- Closes the rear of a hollow steel piston and backs up the damper inside it. Depths are from the piston's end face.
- Piston bore: 15 mm for the first 4.5 mm, then narrower, and 13 mm where the damper lies. The mouth has a lead-in for an O-ring: 16 mm at the end face, tapering at 20° to the axis down to 15 mm at 1.4 mm depth.
- Damper: its end face must rest at 10.5 mm depth, preloaded by 0.6 mm.
- A seal groove outside the piston, from 6.6 to 9.25 mm depth, has a root of 16 mm. At least 1 mm of steel must stay under it.
- A fixed cover comes within 0.6 mm of the end face at full stroke.
- Loads outward: about 730 N of braking force, plus 8 bar over the 15 mm bore (141 N).
- Must be airtight, and removable to change the damper.
- 3,000 per year.

The groove outside the piston limits the thread: 16 mm less 1 mm on each side is 14 mm, so M14 x 1. About 3.3 mm of it is full thread. With half of that cylinder carrying, the shear is 870/69 = 13 MPa, easy for 7075-T6, which also keeps the moving mass down.

The head is 14.95 mm across and 4.5 mm long. It fills the wider bore, seats on the step and ends flush, so it can't touch the cover while it is tight. But 0.6 of a turn loose would bring it there, and every swing jolts it, so the thread takes medium threadlocker, which a key can still undo. Seating on the step also fixes the inner end at 10.5 mm, so the damper's preload doesn't depend on the fitter.

An O-ring groove in the head seals before the thread. The key goes into a 5 mm hexagon socket, 4 mm deep. The plug is turned from bar and the socket broached.

The model, in FreeCAD:

```python
"""Piston plug. Z runs outward from its inner end; the piston's end face is at z = 10.5."""

import math
import FreeCAD as App
import Part
from FreeCAD import Vector

PLAY = 0.05
KEY_PLAY = 0.04
GLAND_W = {1: 1.3, 1.5: 2}  # cord: groove width
SQUEEZED = 0.8  # gland depth over cord
SMALL_CHAMFER = 0.2
PLUG_THREAD, PLUG_L, PLUG_HEAD_D, PLUG_HEAD_L, PLUG_RELIEF_D = 14, 10.5, 15, 4.5, 12.7  # M14 x 1
PLUG_GLAND_Z = 8
PLUG_SOCKET = 5
PLUG_SOCKET_DEPTH = 4
FINE_PITCH, RELIEF_W = 1, 2


def gland_root(bore, cord):
    return bore - 2 * SQUEEZED * cord


def taper_length(large_d, small_d, angle):
    return (large_d - small_d) / 2 / math.tan(math.radians(angle))


def round_piece(outline):
    """A round piece about Z, from the corners (diameter, z) of its half section."""
    points = [Vector(d / 2, 0, z) for d, z in outline]
    section = Part.Face(Part.makePolygon(points + points[:1]))
    return section.revolve(Vector(0, 0, 0), Vector(0, 0, 1), 360)


def groove(d, root_d, z, width):
    """The ring cut out by a groove that starts at z."""
    return round_piece([(root_d, z), (d, z), (d, z + width), (root_d, z + width)])


def gland(bore, cord, z):
    """The ring cut out by an outside O-ring groove about z."""
    return groove(bore, gland_root(bore, cord), z - GLAND_W[cord] / 2, GLAND_W[cord])


def bore_tool(d, depth, point):
    """A hole down from z = 0, with a drill's point of the angle point."""
    return round_piece([(0, 0), (d, 0), (d, -depth), (0, -depth - taper_length(d, 0, point / 2))])


def plug_outline():
    head, neck = PLUG_HEAD_D - PLAY, PLUG_L - PLUG_HEAD_L
    return [(PLUG_THREAD - 1.4 * FINE_PITCH, 0), (PLUG_THREAD, 0.7 * FINE_PITCH), (PLUG_THREAD, neck), (head - 2 * SMALL_CHAMFER, neck),
            (head, neck + SMALL_CHAMFER), (head, PLUG_L - SMALL_CHAMFER), (head - 2 * SMALL_CHAMFER, PLUG_L)]


body = round_piece([(0, 0), *plug_outline(), (0, PLUG_L)])
seal_groove = gland(PLUG_HEAD_D, 1.5, PLUG_GLAND_Z)
relief = groove(PLUG_HEAD_D, PLUG_RELIEF_D, PLUG_L - PLUG_HEAD_L - RELIEF_W, RELIEF_W)
pilot = bore_tool(PLUG_SOCKET, PLUG_SOCKET_DEPTH + 1, point=140).translated(Vector(0, 0, PLUG_L))

corner_r = (PLUG_SOCKET + KEY_PLAY) / 2 / math.cos(math.radians(30))
corners = [Vector(corner_r * math.cos(math.radians(60 * i)), corner_r * math.sin(math.radians(60 * i)), PLUG_L) for i in range(6)]
socket = Part.Face(Part.makePolygon(corners + corners[:1])).extrude(Vector(0, 0, -PLUG_SOCKET_DEPTH))

plug = body.cut(seal_groove).cut(relief).cut(pilot).cut(socket)

result = plug.removeSplitter()
Part.show(result)
```
